- Upright bar in the lower half of a vehicle's end gate. Four bars guard the switches behind, and join the gate's hinge sill to its bottom rail.
- Sill and rail are 30 mm square tubes in one plane, with 240 mm clear between them.
- The bars stand 105 and 315 mm either side of the middle. A 68 mm wide stop button comes through the middle opening, and hands must reach through the others.
- Lowered, the gate hangs on stays at the bottom rail, and people step on its far edge. Each bar's share is then 130 N m at its upper end, impact included.
- Mud and stones.
- 1,600 a year.

Bending while the gate serves as a step decides the section. A 30 mm square tube with a 1.5 mm wall has a section modulus of about 1,470 mm³, so 130 N m gives some 89 MPa. S235 takes that with room for uneven sharing between the bars.

A solid 20 mm square bar would carry nearly as much, but it would weigh more than twice the tube and its faces wouldn't come flush with sill and rail.

At 30 mm wide the bars leave openings of 180 mm, enough for the stop button and a gloved hand.

Each bar is a single square-cut length of 240 mm. The walls of sill and rail close both ends, and the welds run round them. It has no holes, and is painted with the gate.

CAD program (FreeCAD, mm):

```python
"""Gate bar. It stands upright in the gate; here it lies along X, with its middle at the origin."""

import FreeCAD as App
import Part
from FreeCAD import Vector

TUBE, TUBE_R = 30, 3  # square tube of all frames
HALF = TUBE / 2
RAIL_WALL = 1.5
RAIL_Z = (775, 995)
RAIL_FOOT = RAIL_Z[0] - HALF
SILL_Z = 505
BAR_L = RAIL_FOOT - SILL_Z - HALF


def rounded_bar(length, size, radius):
    """A square bar along X with its long edges rounded."""
    bar = Part.makeBox(length, size, size, Vector(-length / 2, -size / 2, -size / 2))
    long_edges = [e for e in bar.Edges if abs(e.Vertexes[0].X - e.Vertexes[-1].X) > length / 2]
    return bar.makeFillet(radius, long_edges)


outside = rounded_bar(BAR_L, TUBE, TUBE_R)
inside = rounded_bar(BAR_L, TUBE - 2 * RAIL_WALL, TUBE_R - RAIL_WALL)

result = outside.cut(inside)
Part.show(result)
```
